- Job: joins magnet ring, shaft, fan and propeller into one turning body on a drone motor.
- Datum: the flat top that the propeller stands on, with depths downward.
- Magnet ring: steel, 112 mm outside and 107 mm bore, its top at 8 mm. Its magnets start 13 mm down and clear the stator by only 0.6 mm.
- Shaft: 20 mm seat, pressed in from above, with a head that rests on the top.
- Propeller: four M5 on a 34 mm circle.
- Fan: six M3 on an 88 mm circle, seated level with the top. Between 60 and 114 mm across, its vanes hang down to 2.5 mm.
- Fixed parts below: windings from 9 mm down, between 74 and 94 mm across; the stator's core from 13 mm down.
- Load: 15 N m peak, 260 N of lift, up to 2,400 rpm.
- Cooling air must pass up through it.
- Wet. 80,000 a year.

The steel ring carries the magnets' flux, so the bell can be light: die-cast A380.

The 0.6 mm air gap decides the machining. The top is faced first, then the ring's 107 mm register and the shaft's 20 mm seat are cut in one chucking, so the magnets run true to the shaft. The ring is bonded on that register, which enters its bore by 4 mm.

The deck is only 3 mm thick and clears the windings by 3 mm. Metal is added where loads enter. A central boss gives the shaft 12 mm of seat, and bosses under the propeller screws give 12 mm of thread. Peak torque puts 15 / (4 × 0.017) = 221 N on each of those screws. The bosses stop 1 mm above the stator's core.

Six windows between the fan's screws let air rise from the windings. Their spokes carry torque from ring to propeller.

The part in build123d (millimetres):

```python
"""Bell. The flat top, from which the brief measures depths, is at z = 86; z points up."""

import math
from build123d import *

ADD = Mode.ADD
CUT = Mode.SUBTRACT
PITCH = {3: 0.5, 4: 0.7, 5: 0.8, 6: 1, 8: 1.25, 10: 1}  # M10 is a fine thread


def circle_of(radius, count, first=0):
    return [(radius * math.cos(a), radius * math.sin(a)) for a in (math.radians(first + 360 * k / count) for k in range(count))]


RING_D, RING_SEAT_D, RING_TOP = 112, 107, 78
BELL_TOP = 86
FAN_SCREWS = circle_of(44, 6)
SHAFT_SEAT_D = 20
PROP_SCREWS = circle_of(17, 4, 45)


def outline(points, radius=0):
    area = sum(a[0] * b[1] - b[0] * a[1] for a, b in zip(points, [*points[1:], points[0]]))
    with BuildSketch() as sketch:
        Polygon(*(points if area > 0 else points[::-1]), align=None)
        if radius:
            fillet(sketch.vertices(), radius)
    return sketch.sketch


def around(sketch, count, first=0):
    return [Rot(Z=first + 360 * k / count) * sketch for k in range(count)]


def draw(sketch, z0, z1, taper=0, mode=ADD, plane=Plane.XY):
    """Extrudes a sketch, or a list of them, from z0 to z1; with a taper it narrows toward z1."""
    faces = [plane.offset(z0) * face for one in (sketch if isinstance(sketch, list) else [sketch]) for face in one.faces()]
    return extrude([face if z1 > z0 else -face for face in faces], abs(z1 - z0), taper=taper, mode=mode)


def posts(points, d, z0, z1, taper=0, mode=ADD, plane=Plane.XY):
    """Round bosses or holes, d across at z0."""
    r0, r1 = d / 2, d / 2 - abs(z1 - z0) * math.tan(math.radians(taper))
    with Locations(*[plane.location * Pos(*at, (z0 + z1) / 2) * Rot(X=180 * (z1 < z0)) for at in points]):
        return Cone(r0, r1, abs(z1 - z0), mode=mode) if taper else Cylinder(r0, abs(z1 - z0), mode=mode)


def spin(profile, mode=ADD, place=Location(), radius=0):
    """Revolves an outline of (radius, height) about the z axis of a place."""
    return revolve(place * (Plane.XZ * outline(profile, radius)), Axis.Z.located(place), mode=mode)


def hole(at, along, d, depth, kind="drill"):
    """kind: drill, ream, tap (blind) or through tap."""
    return dict(at=Vector(at), along=Vector(along).normalized(), d=d, depth=depth, kind=kind)


def drill(holes):
    cutters = []
    for h in holes:
        r, depth = h["d"] / 2, h["depth"]
        profile = [(0, -1), (r, -1), (r, depth), (0, depth + 0.6 * r)]
        if h["kind"] == "tap":
            core, run_out = r - PITCH[h["d"]] / 2, depth + 2 * PITCH[h["d"]]
            profile[3:] = [(core, depth), (core, run_out), (0, run_out + 0.6 * core)]
        cutters.append(spin(profile, Mode.PRIVATE, Plane(h["at"], z_dir=h["along"]).location))
    add(cutters, mode=CUT)


BELL_DECK, BELL_RIM = BELL_TOP - 3, RING_TOP - 4


def bell_casting():
    with BuildPart() as bell:
        spin([(9.6, BELL_TOP + 0.5), (23.5, BELL_TOP + 0.5), (24, BELL_DECK), (RING_D / 2 - 0.3, BELL_DECK), (RING_D / 2, RING_TOP - 0.5), (54.2, RING_TOP - 0.5), (54, BELL_RIM),
              (51, BELL_RIM), (50.5, BELL_DECK - 3), (14.5, BELL_DECK - 3), (14, BELL_RIM), (9.1, BELL_RIM)])
        posts(PROP_SCREWS, 10.6, BELL_DECK - 1, BELL_RIM, 3)
        posts(PROP_SCREWS, 4, BELL_RIM, BELL_TOP + 0.5, 2, CUT)
        posts(FAN_SCREWS, 8.4, BELL_DECK, BELL_TOP + 0.5, 3)
        draw(around(outline([(28, -7), (46, -15), (46, 15), (28, 7)], 4), 6, 30), BELL_DECK, BELL_DECK - 3, 5, CUT)
    return bell.part


def bell_register():
    return [(RING_SEAT_D / 2 - 0.5, BELL_RIM), (RING_SEAT_D / 2, BELL_RIM + 0.5), (RING_SEAT_D / 2, RING_TOP), (RING_D / 2 + 1, RING_TOP)]


def bell_bore():
    return [(SHAFT_SEAT_D / 2 + 0.3, BELL_RIM), (SHAFT_SEAT_D / 2, BELL_RIM + 0.3), (SHAFT_SEAT_D / 2, BELL_TOP + 1)]


def bell_holes():
    return [hole((*at, BELL_TOP), (0, 0, -1), d, depth, "through tap") for d, depth, ring in ((5, 12.5, PROP_SCREWS), (3, 6.5, FAN_SCREWS)) for at in ring]


with BuildPart() as bell:
    add(bell_casting())
    split(bisect_by=Plane.XY.offset(BELL_TOP), keep=Keep.BOTTOM)
    spin([*bell_register(), (RING_D / 2 + 1, BELL_RIM)], CUT)
    spin([(0, BELL_RIM), *bell_bore(), (0, BELL_TOP + 1)], CUT)
    drill(bell_holes())

result = bell.part
```
